The neck joins a gas meter's probe to its plastic electronics housing. The housing's underside is z = 0.

Below:
- The probe's tail ends at z = -26 in a 27 mm shank with a register 11.9 mm in diameter and 3 mm long; the two are welded.
- A captive union nut with a 28.5 mm bore has its top at z = -30 and must rise 9 mm to come free.

Above:
- The housing's floor is 6 mm thick, with a 20.3 mm hole and a 25.4 mm recess, 1.5 mm deep, for an O-ring 20 x 2.
- It is clamped by a washer 3 mm thick and an M20 x 1.5 nut 3 mm high. A circuit board lies at z = 14.5.
- A 4 x 12 mm pin, 15.8 mm off the axis, must stand 4 mm into the floor and take 6 Nm.

A fitter holds the probe with a spanner here. A 200 N push may act 105 mm up. Six thin wires pass through. 2,000 a year.

Length below the housing is set by the union nut, which needs 9 mm of rise. I keep the neck at 27 mm up to z = -15, so the nut has 15 mm.

From there a boss 38 mm across and 15 mm high carries the housing. Its top is a plain flat face that squeezes the O-ring 25 % in its recess. Against a 200 N push at 105 mm, the wide boss needs only 21 Nm / 18.5 mm = 1,140 N of clamping to keep the housing from tipping. Two spanner flats, 34 mm apart and 10 mm high, are milled at right angles to the pin, so they miss its hole. The pin is pressed in 8 mm deep.

The M20 stud is 13.5 mm long: 12 mm for floor, washer and nut, with 1 mm left under the board. A 6 mm bore takes the wires, its mouth eased by a 0.5 mm chamfer.

It is turned from 316 bar, to weld to the probe.

CAD program (CadQuery, mm):

```python
"""Neck."""

import cadquery as cq

EDGE, PLAY = 0.5, 0.2
LEAD = 1  # chamfer at a thread's start
PRESS = 0.02
PIN_SPARE = 0.7
SHANK_D = 27
REGISTER_D, REGISTER_L, WIRE_BORE = 12, 3, 6
NECK_H, BOSS_D, BOSS_H, FLATS_AF, FLATS_H = 26, 38, 15, 34, 10
STUD_M = 20
STUD_L = 13.5
STOP_D = 4
STOP_IN = 8
STOP_R = 15.8


def turned(*points):
    """A half section (r, z) turned about Z."""
    return cq.Workplane("XZ").polyline(points).close().revolve(360, (0, 0), (0, 1))


boss, stud, bore = BOSS_D / 2, STUD_M / 2, WIRE_BORE / 2
seat = REGISTER_L + EDGE - NECK_H
neck = turned((REGISTER_D / 2, EDGE - NECK_H), (REGISTER_D / 2 + EDGE, -NECK_H),
              (SHANK_D / 2 - PLAY, -NECK_H), (SHANK_D / 2, PLAY - NECK_H), (SHANK_D / 2, -BOSS_H),
              (boss - EDGE, -BOSS_H), (boss, EDGE - BOSS_H), (boss, -EDGE), (boss - EDGE, 0),
              (stud, 0), (stud, STUD_L - LEAD), (stud - LEAD, STUD_L),
              (bore + EDGE, STUD_L), (bore, STUD_L - EDGE), (bore, seat), (REGISTER_D / 2, seat))

# spanner flats
flats = (
    cq.Workplane("XY", origin=(0, 0, -BOSS_H))
    .rarray(1, FLATS_AF + BOSS_D, 1, 2)
    .rect(BOSS_D, BOSS_D)
    .extrude(FLATS_H)
)
stop_hole = (
    cq.Workplane("XY")
    .center(STOP_R, 0)
    .circle((STOP_D - PRESS) / 2)
    .extrude(-(STOP_IN + PIN_SPARE))
)

result = neck.cut(flats).cut(stop_hole)
```
